Design the fixed base of a six-axis arm that hangs on an upright plate. Datum: centre of the foot face, z outward along the first axis, x forward.

- Plate: four M10 on a 160 mm square; 6 mm dowels at x 60, y ±87.
- Reducer: face at z 196, register 112 mm, sixteen M5 on a 100 mm circle, 4 mm pin at x 50. It comes in along −z with a 57 mm pulley on it. The turret's rim, 158 mm across, turns at z 201.
- Motor: 60 mm square, 76 mm across its corners, on an axis at x 49, from z 145 down to z 5. It hangs inside on two blocks, each held by two M5, 61.5 mm from the first axis at ±60° and ±76°. An M5 earth screw sits at the same radius, at 205°.
- Bottom cover: a 3 mm plate sunk into the foot face, 180 mm across, with ears for four M3 at 45° on a 186 mm circle.
- Connector plate: at x −105, opening 97 by 146 mm from z 22.5, eight M4 round it at y 0 and ±56, z 15 to 176.
- Stop: a finger on the turret, 9 mm wide with a 3 mm buffer on each flank, 87 mm out and never below z 203, must be caught just past 170° each way, with 5.1 kN.

Overturning moment from the weight is 220 N m. Dust, spray; 800 a year.

The base has to be a stiff, closed housing with room for a motor, and 800 a year suits a sand casting in A356 with one core. Walls run from about 4.5 mm near the top to 7 at the foot.

The body is 186 mm across at the foot and narrows to the turret's 158 mm between z 158 and 180. A 10 mm deck carries the reducer and the motor's blocks, and its 80 mm opening lets the 57 mm pulley through. A box at the rear gives the connector plate a flat, milled seat.

The foot is 190 mm square, with bolt seats milled at 16.5 mm. Two of its bolts share the 220 N m over about 175 mm, or 0.6 kN each.

The stop is a cast wedge behind the neck, about 19 mm long and 12 to 16 wide. With 5.1 kN acting 10 mm above its narrow root, stress is 51,000/(19 × 14²/6) = 82 MPa, half the 165 MPa or so at which A356 yields in T6. As cast it yields at about 80 MPa, so the casting must be heat-treated to T6. Below its narrow root the wedge flares, and a web ties it to the neck.

The model, in build123d:

```python
"""Base."""

import functools
import math
from collections import namedtuple
from build123d import *

STOCK = 2.5  # on cast faces that are machined
DRAFT = math.tan(math.radians(1.5))
LEAD_IN = 0.5
EDGE_BREAK = 0.4  # on the cut edges that a hand meets
SLIP = 0.03
PIN_PLAY = 0.2  # of a pin that only clocks what a pilot centres
GASKET = 1
REBATE = 3.5
PITCH = {2: 0.4, 2.5: 0.45, 3: 0.5, 4: 0.7, 5: 0.8, 6: 1, 8: 1, 10: 1.5, 12: 1}  # M8 and M12 are fine threads, for fittings
CLEAR = {2: 2.4, 2.5: 2.9, 3: 3.4, 4: 4.5, 5: 5.5, 6: 6.6, 10: 11, 12: 13.5}


def polar(r, angle, at=(0, 0)):
    return at[0] + r * math.cos(math.radians(angle)), at[1] + r * math.sin(math.radians(angle))


def ring(d, count, first=0, at=(0, 0)):
    return [polar(d / 2, first + 360 * k / count, at) for k in range(count)]


def corners(dx, dy, at=(0, 0)):
    return [(at[0] + sx * dx, at[1] + sy * dy) for sx, sy in ((-1, -1), (1, -1), (1, 1), (-1, 1))]


def grown(circles, by):
    return [(x, y, r + by) for x, y, r in circles]


def rect(x0, x1, y0, y1, r):
    """A rounded rectangle as an outline: the circles (x, y, r) that it is laid round."""
    return [(x0 + r, y0 + r, r), (x1 - r, y0 + r, r), (x1 - r, y1 - r, r), (x0 + r, y1 - r, r)]


Hat = namedtuple("Hat", "d outer_pcd inner_d inner_pcd screw pitch_r flange seat length lid_d shaft bore stub pin")
HAT_32 = Hat(142, 132, 112, 100, 5, 40.6, 12, 27, 44, 104, 45, 36, 20, 4)
HAT_INNER_SCREWS = 16
MARK, MARK_DEPTH = 3, 1.5  # Two notches face each other across each seam; with the axis at zero, a gauge blade enters both.


def inner_bolts(unit, at=(0, 0)):
    return ring(unit.inner_pcd, HAT_INNER_SCREWS, 180 / HAT_INNER_SCREWS, at)


FOOT, FOOT_HEIGHT, FOOT_SEAT, FOOT_EDGE = 190, 18, 16.5, 4
FOOT_BOLTS, FOOT_PINS = corners(80, 80), [(60, 87), (60, -87)]
BASE_R, NECK_R, BASE_TOP, BASE_WALL = 93, 79, 200, 4.5
BASE_SHOULDER = (158, 180)  # the body narrows to the neck between these heights
BOX_X, BOX_HALF, BOX_TOP = -105, 66, 186
LUG = [(-99, -5.5, 3), (-85, -3.5, 3), (-85, 3.5, 3), (-99, 5.5, 3)]
LUG_TOP, LUG_ROOT, LUG_FLARE = 218, 202, 9
LUG_FALL, LUG_WEB = 14, rect(-92, -76, -10, 10, 1)
DECK_TOP, DECK_UNDER, DECK_BORE, MARK_1 = 196, 186, 80, 45
BLOCK_1_R = 61.5
BLOCK_1_ANGLES = (68, -68)
BLOCK_1_BOLTS = (-8, 8)
EARTH_SCREW_AT = polar(BLOCK_1_R, 205)
PANEL_SEAT = [(-64.6, 1, 1), (64.6, 1, 1), (58.1, 181.6, 4), (-58.1, 181.6, 4)]
PANEL_WINDOW = rect(-48.5, 48.5, 22.5, 168.5, 6.5)
PANEL_SCREWS = [(y, z) for y in (-56, 0, 56) for z in (15, 95.5, 176) if y or z != 95.5]
BOTTOM_SCREWS = ring(186, 4, 45)
BOTTOM_COVER = [c for k, p in enumerate(BOTTOM_SCREWS) for c in ((*p, 9), (0, 0, 90))]
BOTTOM_RECESS = 3.5
TOP, BOTTOM = Plane.XY, Plane((0, 0, 0), (1, 0, 0), (0, 0, -1))
REAR = Plane((0, 0, 0), (0, -1, 0), (-1, 0, 0))
ORIGIN = [(0, 0)]


def spans(circles, inset=0):
    """The straight runs of an outline that is laid anticlockwise round circles (x, y, r); r below 0 is a hollow bend."""
    runs = []
    for (ax, ay, ar), (bx, by, br) in zip(circles, circles[1:] + circles[:1]):
        way = math.degrees(math.atan2(by - ay, bx - ax) - math.acos((ar - br) / math.hypot(bx - ax, by - ay)))
        runs.append((polar(ar - inset, way, (ax, ay)), polar(br - inset, way, (bx, by)), way))
    return runs


def outline(circles, inset=0):
    """That outline as a face."""
    if len(circles) == 1:
        return Face(Wire.make_circle(circles[0][2] - inset, Plane((*circles[0][:2], 0))))
    runs, edges = spans(circles, inset), []
    for (start, end, way), (after, _, next_way), (x, y, r) in zip(runs, runs[1:] + runs[:1], circles[1:] + circles[:1]):
        turn = (next_way - way) % 360 if r > 0 else -((way - next_way) % 360)
        edges += [Edge.make_line(start, end), Edge.make_three_point_arc(end, polar(r - inset, way + turn / 2, (x, y)), after)]
    return Face(Wire(edges))


def prism(circles, low, high, plane=TOP, inset=0):
    return Solid.extrude(plane.offset(low) * outline(circles, inset), plane.z_dir * (high - low))


def drafted(circles, start, end, plane=TOP, slope=DRAFT, inset=0):
    """A prism that narrows from start to end."""
    return Solid.make_loft([plane.offset(z) * outline(circles, inset + slope * abs(z - start)).outer_wire() for z in (start, end)], ruled=True)


def spun(profile, plane=TOP, at=(0, 0)):
    """A profile of points (r, z), turned about the plane's normal; a third number rounds that corner."""
    face = Face(Wire.make_polygon([(r, 0, z) for r, z, *_ in profile]))
    for r, z, bend in (p for p in profile if len(p) == 3):
        face = face.fillet_2d(bend, face.vertices().sort_by_distance((r, 0, z))[:1])
    return plane.location * Pos(*at) * Solid.revolve(face, 360, Axis.Z)


def rod(d, low, high, plane=TOP, at=(0, 0)):
    return plane.location * Pos(*at, low) * Solid.make_cylinder(d / 2, high - low)


def creases(shape):
    """The edges at which two faces meet in a hollow."""
    def hollow(edge):
        spot = edge.position_at(0.5)
        normals = [face.normal_at(spot) for face in shape.faces() if any(edge.is_same(e) for e in face.edges())]
        return len(normals) == 2 and normals[0].get_angle(normals[1]) > 12 and shape.is_inside(spot + (normals[0] - normals[1]).normalized() * 0.3)

    return shape.edges().filter_by(hollow)


Facing = namedtuple("Facing", "name level")
Bore = namedtuple("Bore", "name points d top floor cored fit", defaults=(0, False))
Spigot = namedtuple("Spigot", "name d top floor out_to fit", defaults=(False,))
Pocket = namedtuple("Pocket", "name outline top floor rim_only", defaults=(False,))
Drilled = namedtuple("Drilled", "name points d top floor")
Reamed = namedtuple("Reamed", "name points d top floor")
Sunk = namedtuple("Sunk", "name points screw top floor")
Tapped = namedtuple("Tapped", "name points screw top floor through", defaults=(False,))
BackFace = namedtuple("BackFace", "name points d level cutter")
Notch = namedtuple("Notch", "name start end top floor")
Arc = namedtuple("Arc", "name centre r angles width top floor")
Broken = namedtuple("Broken", "name outline top inset tip ahead_of", defaults=(0, 1.5, None))
Mouths = namedtuple("Mouths", "name points d top")
BACK_FACE_WIDTH, SUNK_HEAD, DRILL_POINT, ABOVE = 6, 2.24, 0.3, 3


def zero_mark(inner, outer, angle, face, at=(0, 0)):
    return Notch("zero mark", polar(inner, angle, at), polar(outer, angle, at), face, face - MARK_DEPTH)


def pin_hole(points, unit, face, name="reducer pin"):
    """For the pin that clocks a reducer; the pin stands out by its own diameter."""
    return Drilled(name, points, unit.pin + PIN_PLAY, face, face - unit.pin - 0.5)


def pilot_depth(screw):
    """How far the tap drill goes on below a blind thread."""
    return math.ceil(4 * PITCH[screw]) / 2 + 0.5


def removed(cut, plane):
    """The solids that a machined feature takes away."""
    if isinstance(cut, Facing):
        return [prism(rect(-600, 600, -600, 600, 1), cut.level, cut.level + 40, plane)]
    if isinstance(cut, Pocket):
        return [prism(cut.outline, cut.floor, cut.top + ABOVE, plane)]
    if isinstance(cut, BackFace):
        return [rod(cut.d, cut.level - BACK_FACE_WIDTH, cut.level, plane, p) for p in cut.points]
    if isinstance(cut, Broken):
        low, inset = cut.top - cut.tip, cut.inset + EDGE_BREAK - cut.tip
        wedge = prism(cut.outline, low, cut.top + 0.1, plane, inset - 0.1).cut(drafted(cut.outline, low - 0.05, cut.top + 0.2, plane, 1, inset - 0.05))
        return (wedge if cut.ahead_of is None else wedge.cut(prism(rect(-600, cut.ahead_of, -600, 600, 1), low - 1, cut.top + 1, plane))).solids()
    top = cut.top + ABOVE
    if isinstance(cut, Mouths):
        r = cut.d / 2 + EDGE_BREAK
        return [spun([(0, top), (r, top), (r, cut.top), (r - 1, cut.top - 1), (0, cut.top - 1)], plane, p) for p in cut.points]
    if isinstance(cut, Notch):
        return [prism([(*p, MARK / 2) for p in (cut.start, cut.end)], cut.floor, top, plane)]
    if isinstance(cut, Arc):
        (first, last), half = cut.angles, cut.width / 2

        def side(r):
            return Edge.make_three_point_arc(*(polar(r, a, cut.centre) for a in (first, (first + last) / 2, last)))

        def end(a, way):
            return Edge.make_three_point_arc(*(polar(half, a + way * turn, polar(cut.r, a, cut.centre)) for turn in (0, 90, 180)))

        groove = Face(Wire([side(cut.r + half), end(last, 1), side(cut.r - half), end(first, -1)]))
        return [Solid.extrude(plane.offset(cut.floor) * groove, plane.z_dir * (top - cut.floor))]
    if isinstance(cut, Spigot):
        r = cut.d / 2
        tip = [(r - LEAD_IN, top), (r - LEAD_IN, cut.top), (r, cut.top - LEAD_IN)] if cut.fit else [(r, top)]
        return [spun([*tip, (r, cut.floor), (cut.out_to / 2, cut.floor), (cut.out_to / 2, top)], plane)]
    if isinstance(cut, Tapped):
        r, core, end = cut.screw / 2, (cut.screw - PITCH[cut.screw]) / 2, cut.floor - pilot_depth(cut.screw)
        side = [(r, top), (r, cut.floor)] + ([] if cut.through else [(core, cut.floor), (core, end)])
    elif isinstance(cut, Sunk):
        r, head = CLEAR[cut.screw] / 2, SUNK_HEAD * cut.screw / 2
        side = [(head, top), (head, cut.top), (r, cut.top - head + r), (r, cut.floor)]
    elif isinstance(cut, Reamed) or isinstance(cut, Bore) and cut.fit:
        r = cut.d / 2
        side = [(r + LEAD_IN, top), (r + LEAD_IN, cut.top), (r, cut.top - LEAD_IN), (r, cut.floor)]
        if isinstance(cut, Reamed):
            side += [(r - 0.1, cut.floor), (r - 0.1, cut.floor - 1)]
    else:
        side = [(cut.d / 2, top), (cut.d / 2, cut.floor)]
    tip = side[-1][1] - (DRILL_POINT * cut.d if isinstance(cut, Drilled) else 0)
    return [spun([(0, top), *side, (0, tip)], plane, p) for p in cut.points]


def machine(sides):
    """Cuts the features of each side from the part that is being built."""
    for plane, cuts in sides.values():
        for cut in cuts:
            add(removed(cut, plane), mode=Mode.SUBTRACT, clean=False)


def stop_lug(lean):
    flared, (rear, _, r) = [(x, y + math.copysign(LUG_FLARE, y), r) for x, y, r in LUG], LUG[0]
    lug = Solid.make_loft([TOP.offset(z) * outline(circles, lean * (z - BOX_TOP)).outer_wire() for z, circles in ((BOX_TOP - 3, flared), (LUG_ROOT, LUG), (LUG_TOP + 1, LUG))], ruled=True)
    lug = lug.split(Plane((rear - r, 0, LUG_TOP), z_dir=Vector(0, 0, 1).rotate(Axis.Y, LUG_FALL)), Keep.BOTTOM)
    return lug.fillet(2, lug.faces().sort_by(Axis.Z)[-1].edges())


@functools.cache
def base_skin():
    lean = math.tan(math.radians(1))
    with BuildPart() as skin:
        with BuildSketch(Plane.XZ) as side:
            Polygon((0, -STOCK), (BASE_R, -STOCK), (BASE_R - lean * BASE_SHOULDER[0], BASE_SHOULDER[0]), (NECK_R + 0.4, BASE_SHOULDER[1]), (NECK_R, BASE_TOP + STOCK), (0, BASE_TOP + STOCK), align=None)
            fillet([v for v in side.vertices() if v.Y in BASE_SHOULDER], 25)
        revolve(axis=Axis.Z)
        box = drafted(rect(BOX_X - 5.5, -20, -BOX_HALF, BOX_HALF, 8), -STOCK, BOX_TOP, slope=lean)
        add(box.fillet(4, box.edges().group_by(Axis.Z)[-1]))
        fillet(creases(skin.part), 5)
        foot = drafted(rect(-FOOT / 2, FOOT / 2, -FOOT / 2, FOOT / 2, 15), -STOCK, FOOT_HEIGHT)
        add(foot.fillet(FOOT_EDGE, foot.edges().group_by(Axis.Z)[-1]))
        add([stop_lug(lean), drafted(LUG_WEB, BOX_TOP - 3, BASE_TOP - 1, slope=lean)])
    return skin.part


@functools.cache
def base_room():
    inner, deck = BASE_R - BASE_WALL - 2.7, DECK_UNDER - 2
    with BuildPart() as room:
        with BuildSketch(Plane.XZ) as side:
            Polygon((0, -30), (inner - 1, -30), (inner, -STOCK), (inner, BASE_SHOULDER[0] - 1), (NECK_R - BASE_WALL - 0.5, BASE_SHOULDER[1] - 1.5), (NECK_R - BASE_WALL - 3, deck),
                    (DECK_BORE / 2 - STOCK, deck), (DECK_BORE / 2 - STOCK - 1.2, BASE_TOP + 25), (0, BASE_TOP + 25), align=None)
            fillet([v for v in side.vertices() if BASE_SHOULDER[0] - 2 < v.Y <= deck and v.X > DECK_BORE / 2], 3)
        revolve(axis=Axis.Z)
        box = drafted(rect(BOX_X + 11, -40, 5 - BOX_HALF, BOX_HALF - 5, 6), 8, BOX_TOP - 5, slope=math.tan(math.radians(1)))
        add(box.fillet(2.5, [*box.edges().group_by(Axis.Z)[0], *box.edges().group_by(Axis.Z)[-1]]))
        add(prism(PANEL_WINDOW, -BOX_X - 14, -BOX_X + 8, REAR))
    return room.part


def on_blocks_1(angles):
    return [polar(BLOCK_1_R, middle + a) for middle in BLOCK_1_ANGLES for a in angles]


BASE_CUTS = {
    "foot": (BOTTOM, [
        Facing("mounting face", 0),
        Pocket("recess for the bottom cover", grown(BOTTOM_COVER, 0.5), 0, -BOTTOM_RECESS, True),
        Tapped("bottom cover screws", BOTTOM_SCREWS, 3, -BOTTOM_RECESS, -BOTTOM_RECESS - 6),
        Drilled("bolt holes", FOOT_BOLTS, CLEAR[10], 0, -FOOT_HEIGHT - 1),
        Reamed("locating holes", FOOT_PINS, 6 + SLIP, 0, -10),
        BackFace("bolt seats", ring(272, 4, 45), 63, -FOOT_SEAT, 63)]),
    "deck": (TOP, [
        Bore("top of the neck", ORIGIN, 2 * NECK_R + 3, BASE_TOP + STOCK, BASE_TOP, DECK_BORE - 2 * STOCK - 2),
        Bore("seat of reducer 1", ORIGIN, HAT_32.inner_d, BASE_TOP, DECK_TOP, DECK_BORE - 2 * STOCK - 2, True),
        Bore("opening", ORIGIN, DECK_BORE, DECK_TOP, DECK_UNDER - 3, DECK_BORE - 2 * STOCK - 2),
        BackFace("underside of the deck", ORIGIN, 138, DECK_UNDER, 76),
        Drilled("reducer screws", inner_bolts(HAT_32), CLEAR[5], DECK_TOP, DECK_UNDER - 1),
        pin_hole([(HAT_32.inner_pcd / 2, 0)], HAT_32, DECK_TOP),
        Tapped("motor blocks and earth", [*on_blocks_1(BLOCK_1_BOLTS), EARTH_SCREW_AT], 5, BASE_TOP, DECK_UNDER - 1, True),
        zero_mark(NECK_R - 3, NECK_R + 4, MARK_1, BASE_TOP),
        Broken("neck, up to the lug", [(0, 0, NECK_R)], BASE_TOP, ahead_of=1 - NECK_R)]),
    "rear": (REAR, [
        Facing("seat of the connector plate", -BOX_X),
        Broken("seat of the connector plate", PANEL_SEAT, -BOX_X),
        Pocket("rebate for the gasket", grown(PANEL_WINDOW, REBATE), -BOX_X, -BOX_X - GASKET, True),
        Tapped("connector plate screws", PANEL_SCREWS, 4, -BOX_X, -BOX_X - 6)]),
}

with BuildPart() as part:
    add(base_skin())
    add(base_room(), mode=Mode.SUBTRACT)
    machine(BASE_CUTS)

result = part.part
```
